- Job: the bottom plate of a welding robot's pedestal. It spreads the robot's load to the floor.
- Datum: plate centre, x and y along the sides.
- Floor: four M16 anchors on a 300 mm square.
- Above: a 150 mm square steel column, its corners rounded to 16 mm, stands at the centre. Four steel gussets, 10 mm thick, run from the middle of its sides out to 185 mm from the centre.
- Load: a tipping moment of up to 1,500 N m in any direction, and about 200 kg of weight.
- An M8 earth screw is needed at (170, -170), and an M6 screw for a conduit clip at (100, 180).
- Room: 550 mm square.
- Place: indoors, on a welding shop floor.
- Need: 300 a year.

The plate must reach past the anchors and the gussets, and stay stiff between them. A 380 mm square does so, with 5 mm left beyond each gusset for its end weld. S235 plate welds readily to the column, and laser cutting gives the outline, the anchor holes and the middle hole in one pass. The M8 and M6 holes are too small to laser cleanly through 15 mm, so they are left out of that pass, then drilled 6.8 and 5 mm and tapped. The model shows them at full thread size.

Tipping is worst along a diagonal, where one anchor takes 1,500 / 0.424 = 3.5 kN, 113 mm outside the column's corner. The plate is 338 mm wide across that corner, so at 15 mm thickness it sees 3,500 × 113 / (338 × 15² / 6) = 31 MPa, even without help from the gussets. That thickness also gives the M8 and M6 screws full threads in the plate itself, so no nuts are needed underneath.

The anchor holes are 18 mm, which leaves 1 mm each way for anchors set slightly off. Corners are rounded to 8 mm. A 60 mm hole in the middle lies inside the column.

The model, in FreeCAD:

```python
"""Foot plate."""

import FreeCAD as App
import Part
from FreeCAD import Vector

FOOT, FOOT_T, FOOT_R, ANCHORS, ANCHOR_D = 380, 15, 8, 300, 18
VENT_D = 60
EARTH_AT, FOOT_CLIP_AT = (170, -170), (100, 180)
FOOT_HOLES = [(EARTH_AT, 8), (FOOT_CLIP_AT, 6)]


def cutter(place, d):
    x, y = place
    return Part.makeCylinder(d / 2, FOOT_T, Vector(x, y, 0))


plate = Part.makeBox(FOOT, FOOT, FOOT_T, Vector(-FOOT / 2, -FOOT / 2, 0))
corners = [e for e in plate.Edges if e.BoundBox.ZLength > FOOT_T / 2]
plate = plate.makeFillet(FOOT_R, corners)

holes = [cutter((0, 0), VENT_D)]
for x in (-ANCHORS / 2, ANCHORS / 2):
    for y in (-ANCHORS / 2, ANCHORS / 2):
        holes.append(cutter((x, y), ANCHOR_D))  # for M16 floor anchors
holes += [cutter(place, d) for place, d in FOOT_HOLES]

result = plate.cut(holes)
Part.show(result)
```
